A suction gripper hangs two vacuum bars from one central aluminium tube, and this part joins them, 300 a year. From the tube's axis, the bars' centrelines lie at x ±56.5, each with M6 threads at y -50, -20, 20 and 72 and an 18 mm air opening at y 46 that must seal at -60 kPa; the tube, 40 across, ends in a 38 mm tenon 10 long, has 6 mm thick ribs reaching 62 from the axis on three sides, and an air duct 140 x 35 is welded on top, centred at y 46. Carton and gripper load it with 450 N downward and 190 N sideways, which allows for the carton's lever at the tube's top; at this part that lever adds 22 N m.

Tube, ribs and duct are aluminium and get welded on, so the part is a 6061-T6 plate, milled flat where the bars seal.

Load hardly matters. Each bar hangs half of 450 N on the plate, 36.5 mm outside the tube, and the 22 N m put 22,000 / 113 = 195 N more on one of them: (225 + 195) x 36.5 / (148 x 12² / 6) = 4.3 MPa. The tenon decides the thickness. At 12 mm the plate takes all 10 mm of it in a 38.3 mm hole.

Each 18 mm air passage has its own O-ring groove underneath, 22 to 30 across and 2.3 deep. It squeezes a 3 mm cord by 0.7, so the seal doesn't depend on the bar's surface over its full length. Screws at y 20 and 72 pull on both sides of each ring.

The outline, 150 x 148 with 10 mm corners, follows from these features. It leaves 3.5 mm outside each groove, 2 mm beyond the front rib and 12 mm behind the last screws.

The model, in build123d:

```python
"""Stem foot."""

import math
from functools import cache
from typing import NamedTuple
from build123d import *

class Sizes:
    """A named list of sizes."""

    def __init__(self, **sizes):
        self.__dict__.update(sizes)


CLEAR = {3: 3.4, 4: 4.5, 5: 5.5, 6: 6.6, 8: 9, 10: 11, 12: 13.5, 14: 15.5, 16: 17.5, 24: 26}
COUNTERBORE = {3: 6.5, 4: 8, 5: 9.5, 6: 11, 8: 14, 10: 17, 12: 20}
BEND_R = 4
STEM_ENDS = Sizes(bore=31, spigot=60, root=1.5, way=16, tenon=(38, 10))  # the flange's spigot in the tube, the tube's tenon in the foot
FOOT = Sizes(w=150, front=-64, rear=84, t=12, port=46, passage=18, o_ring=(22, 3), groove=(4, 2.3), screws=(-50, -20, 20, 72))
BAR = Sizes(w=112, h=40, length=392, x=56.5, top=3, bottom=6, side=3, rib=(26, 10), keel=(9, 21), post=10, cap=5, ports=(-172, -132), grooves=(19, 30))


class Holes(NamedTuple):
    """A pattern of like holes. Each place is the middle of a mouth, and the hole runs along its -z."""
    name: str
    places: list
    d: float
    depth: float
    tap: float = 0
    pitch: float = 0
    tap_depth: float = 0
    counterbore: tuple = ()
    countersink: float = 0
    ream: float = 0


DOWN = Rot(180, 0, 0)


def clearance(name, places, m, wall, sunk=0):
    return Holes(name, places, CLEAR[m], wall + 0.5, counterbore=(COUNTERBORE[m], sunk) if sunk else ())


def hole_shape(h):
    r = (h.ream or h.d) / 2
    point = [(r, -h.depth), (0, -h.depth - r * math.tan(math.radians(31)))]
    if h.tap:
        mouth = [(h.tap / 2, 0), (h.tap / 2, -h.tap_depth), (r, -h.tap_depth)]
    elif h.counterbore:
        mouth = [(h.counterbore[0] / 2, 0), (h.counterbore[0] / 2, -h.counterbore[1]), (r, -h.counterbore[1])]
    elif h.countersink:
        mouth = [(h.countersink / 2, 0), (r, r - h.countersink / 2)]
    else:
        mouth = [(r, 0)]
    return Solid.revolve(Face(Wire.make_polygon([(x, 0, z) for x, z in [(0, 0), *mouth, *point]])), 360, Axis.Z).rotate(Axis.Z, 35)


def drill(*patterns):
    """Cuts hole patterns into the part that is being built."""
    for h in patterns:
        with Locations(*h.places):
            add(hole_shape(h), mode=Mode.SUBTRACT)


class Blank(NamedTuple):
    """A sheet-metal piece: the face that stays flat, from z = 0 up, and its bends."""
    t: float
    face: Sketch
    folds: tuple = ()
    r: float = BEND_R


def panel(x0, x1, y0, y1, r=0, holes=(), windows=()):
    """A rectangle with corner radius r, less round holes (x, y, d) and windows (x0, x1, y0, y1, r)."""
    with BuildSketch() as outline:
        for k, (a, b, c, d, radius) in enumerate([(x0, x1, y0, y1, r), *windows]):
            with Locations(((a + b) / 2, (c + d) / 2)):
                mode = Mode.SUBTRACT if k else Mode.ADD
                RectangleRounded(b - a, d - c, radius, mode=mode) if radius else Rectangle(b - a, d - c, mode=mode)
        for x, y, d in holes:
            with Locations((x, y)):
                Circle(d / 2, mode=Mode.SUBTRACT)
    return outline.sketch


def foot_screw_points():
    return [(x, y) for x in (-BAR.x, BAR.x) for y in FOOT.screws]


def foot_passages():
    return [(x, FOOT.port) for x in (-BAR.x, BAR.x)]


def stem_foot_holes():
    return [clearance("bar screws", [Pos(x, y) * DOWN for x, y in foot_screw_points()], 6, FOOT.t),
            Holes("air passages", [Pos(x, y) * DOWN for x, y in foot_passages()], FOOT.passage, FOOT.t + 0.5)]


def stem_foot_blank():
    return Blank(FOOT.t, panel(-FOOT.w / 2, FOOT.w / 2, FOOT.front, FOOT.rear, 10, [(0, 0, STEM_ENDS.tenon[0] + 0.3)]))


@cache
def make_stem_foot():
    with BuildPart() as foot:
        extrude(stem_foot_blank().face, FOOT.t)
        with BuildSketch():  # an O-ring's groove round each passage
            with Locations(*foot_passages()):
                Circle(FOOT.o_ring[0] / 2 + FOOT.groove[0])
                Circle(FOOT.o_ring[0] / 2, mode=Mode.SUBTRACT)
        extrude(amount=FOOT.groove[1], mode=Mode.SUBTRACT)
        drill(*stem_foot_holes())
    return foot.part


result = make_stem_foot()
```
